- Ties the two long aprons of a welding table together under its top, and holds up the rear of the drawer's two hangers.
- Datum: the table's centre, at the height of the bolts.
- Aprons: inner faces at y = ±567, each with two holes for M8 at x = ±16. Their lower edge is 15 below the bolts.
- Hangers: their tabs lie against the plane x = −37, facing it from the positive side, each with one M8 bolt at y = ±463.
- Load: up to 60 N at each hanger, down with the drawer shut, up with it pulled out.
- Bolts go in by hand from below, before the top is fitted.
- 600 a year, in a dusty workshop.

Two aprons and two hangers need flat faces at right angles, so one strip with its ends folded does the job: 3 mm S235, cut by laser, bent twice and powder-coated.

The web spans 1134 mm, from apron to apron, with its face on the hangers' plane. The end tabs run 72 mm from the web to x = 32, which leaves 11.5 mm of metal beyond the outer hole. Two bolts in each tab keep the tie from turning.

The strip is 30 mm high, so its lower edge is flush with the aprons'. That is ample: 60 N at 104 mm from the end gives 6.2 N m, or 14 MPa at the hanger's hole. A box or channel section would add folds for nothing. All six holes are Ø9, so the long frame can settle before the bolts are tightened.

The model, in CadQuery:

```python
"""Cross tie. Ties the side aprons and carries the tray's hangers. z is 0 at the floor, 807 below the brief's datum"""

import cadquery as cq

FRAME_Y = 573
SHEET = 3
TIE_X, TIE_Z, TIE_PITCH = -40, 807, 32
HANGER_BOLT = (463, 900)
CLEAR = {2: 2.4, 2.5: 2.9, 3: 3.4, 4: 4.5, 5: 5.5, 6: 6.6, 8: 9, 10: 11, 12: 13.5}


def block(x, y, r):
    """A block from x to the ends of the flanges, y to either side, with its corners at x rounded."""
    return (
        cq.Workplane("XY", origin=(x, 0, TIE_Z))
        .box(TIE_PITCH - x, 2 * y, 30, centered=(False, True, True))
        .edges("|Z and <X")
        .fillet(r)
    )


INNER_Y = FRAME_Y - 2 * SHEET

# the folded sheet; bends have the inside radius SHEET
part = block(TIE_X, INNER_Y, 2 * SHEET).cut(block(TIE_X + SHEET, INNER_Y - SHEET, SHEET))

flange_holes = (
    cq.Workplane("XZ", origin=(0, INNER_Y, TIE_Z))
    .pushPoints([(side * TIE_PITCH / 2, 0) for side in (-1, 1)])
    .circle(CLEAR[8] / 2)
    .extrude(2 * INNER_Y)
)
hanger_holes = (
    cq.Workplane("YZ", origin=(TIE_X, 0, TIE_Z))
    .pushPoints([(side * HANGER_BOLT[0], 0) for side in (-1, 1)])
    .circle(CLEAR[8] / 2)
    .extrude(SHEET)
)

result = part.cut(flange_holes).cut(hanger_holes)
```
